Under the slot of a show stage we need a floor that catches dust and carries a drag chain lying on its side. Six a year.

Take x along the track, y across it, and z = 0 at the tops of the steel cross members. These are 40 mm wide, centred at x −1220, −850, −265 and 690. Rail beams stand at each side, with inner faces at y ±175. Two drive brackets, 76 wide and centred at x −850 and 690, sit directly on their members from y −170 to −70; nothing may lie under them.

The slot above is open over y ±145. The chain slides between x −623 and 370, y −63 and 153. Its fixed end hangs on a steel post with a 70 × 6 foot, at x 20 to 90, y 152.5 to 158.5, which is fixed to your part. Nobody steps here. The hall floor is 70 below.

The pan carries only a light chain and dust, so one flat sheet will do: 2 mm S235, laser-cut, welded to the four cross members and painted with the frame. The same steel lets the chain's post be welded on.

It measures 1,920 × 336 mm, from x −1225 to 695. That lands it on the first and last members and leaves 7 mm to each rail beam, while covering the full width of the slot except at the notches. Two notches keep it out from under the drive brackets, with 6 mm to spare round them; the second runs out at the sheet's end. Corners are rounded to 3 mm.

The longest free span is 915 mm. With its ends welded, the sheet sags there by about 2 mm under its own weight, which a sliding chain tolerates. Folded edges would stiffen it, but would cost a bend and, if turned down, get in the way of the cross members.

The part in FreeCAD (millimetres):

```python
"""Track pan. Here z = 0 is the hall floor, so the tops of the cross members lie at z = 70; x and y are the brief's."""

import FreeCAD as App
import Part
from FreeCAD import Vector

PLY = 18
STAGE_X1 = 907
TUBE = 40
FOOT_H = 30
BEAM_TOP = FOOT_H + TUBE
FRAME_X1 = STAGE_X1 - PLY - 2
BEAMS_X, DRIVE_X, IDLER_X = (-1220, -265, FRAME_X1 - TUBE / 2), 690, -850
PAN_T, PAN_Y = 2, 168
BRACKET_Y = -70
BRACKET_W = 76

x0, x1, notch, edge = BEAMS_X[0] - 5, DRIVE_X + 5, BRACKET_W / 2 + 6, BRACKET_Y + 6
points = [(x0, -PAN_Y), (IDLER_X - notch, -PAN_Y), (IDLER_X - notch, edge), (IDLER_X + notch, edge), (IDLER_X + notch, -PAN_Y),
          (DRIVE_X - notch, -PAN_Y), (DRIVE_X - notch, edge), (x1, edge), (x1, PAN_Y), (x0, PAN_Y)]
outline = Part.makePolygon([Vector(x, y, BEAM_TOP) for x, y in points + points[:1]])
pan = Part.Face(outline).extrude(Vector(0, 0, PAN_T))

# the upright edges are the only ones as short as the sheet is thick
corners = [e for e in pan.Edges if abs(e.Length - PAN_T) < 1e-6]
pan = pan.makeFillet(3, corners)

result = pan
Part.show(result)
```
